Wafer cassettes are set down by a robot arm onto seats on a vehicle. Four of these pieces, one per corner, catch each cassette and hold it in place; that makes 960 a year.

Datum: the corner of the cassette's foot, z = 0 on the seat. The foot is 198 mm square with R7 corners, and it should have 0.5 mm of play on every side. From 13 mm above its underside the cassette grows wider and overhangs the corner. The arm may come down 3 mm off.

The seat is 4 mm aluminium sheet, earthed, and can be tapped M4 where you like. It ends at least 15 mm outside the foot. A full cassette weighs 5 kg, and the vehicle may stop hard. Static must drain from cassette to seat, and nothing may scratch or shed: the room is ISO class 5.

The piece is a ledge with two walls. The ledge is 8 mm thick and reaches 41.5 mm under the cassette. The walls are 12 mm thick and stand 12 above the ledge, which keeps them 1 mm below the overhang.

To catch a cassette that is 3 mm off, the top 4 mm of the walls slope back at 45°, which gives 4 mm of lead-in. The inner corner is R6, inside the cassette's R7, so the flat sides locate it and not the corner.

Acetal slides without scratching. It must be the static-dissipative grade, so that charge drains into the seat it is screwed to. Each guide is milled from a block in two clampings, so the fit doesn't depend on how thick walls shrink in a mould.

Two M4 screws hold it. Their heads lie in counterbores 4.5 deep, half a millimetre below the cassette. The screws don't locate it: in their 4.5 mm holes a guide can shift by 0.25 mm or twist by 1.6°, and a twist can take nearly all of the 0.5 mm of play. So the four guides are pushed against a plate 199 mm square with R7 corners while their screws are tightened. The plate lies over the screws, 18 and 31 mm in from its edges, and has an 8 mm hole above each for the key.

CAD program (CadQuery, mm):

```python
"""Seat guide. Takes one corner of a cassette; its walls lead it in.
The origin is where the walls' inner faces meet, 0.5 outside the foot's corner in x and in y; the cassette lies toward -x and -y."""

import cadquery as cq

CLEAR = {2.5: 2.9, 3: 3.4, 4: 4.5, 5: 5.5, 6: 6.6, 8: 9, 12: 13.5}

GUIDE = 54
GUIDE_H = (8, 20)
GUIDE_WALL = 12
GUIDE_SCREWS = [(-18, -31), (-31, -18)]


def oblong(wide, high, radius):
    return cq.Sketch().rect(wide, high).vertices().fillet(radius).reset()


(base, high), out, far = GUIDE_H, GUIDE_WALL, GUIDE_WALL - GUIDE

nest = oblong(2 * GUIDE, 2 * GUIDE, 6)
pocket = cq.Workplane("XY", origin=(-GUIDE, -GUIDE, base)).placeSketch(nest).extrude(high)
lead_in = (
    cq.Workplane("XY", origin=(-GUIDE, -GUIDE, high - 4))
    .placeSketch(nest, oblong(2 * GUIDE + 8, 2 * GUIDE + 8, 10).moved(cq.Location(cq.Vector(0, 0, 4))))
    .loft()
)

guide = (
    cq.Workplane("XY", origin=((out + far) / 2, (out + far) / 2, 0))
    .rect(GUIDE, GUIDE)
    .extrude(high)
    .edges("|Z")
    .fillet(2)
    .cut(pocket)
    .cut(lead_in)
    .copyWorkplane(cq.Workplane("XY", origin=(0, 0, base)))
    .pushPoints(GUIDE_SCREWS)
    .cboreHole(CLEAR[4], 8, 4.5)
)

result = guide
```
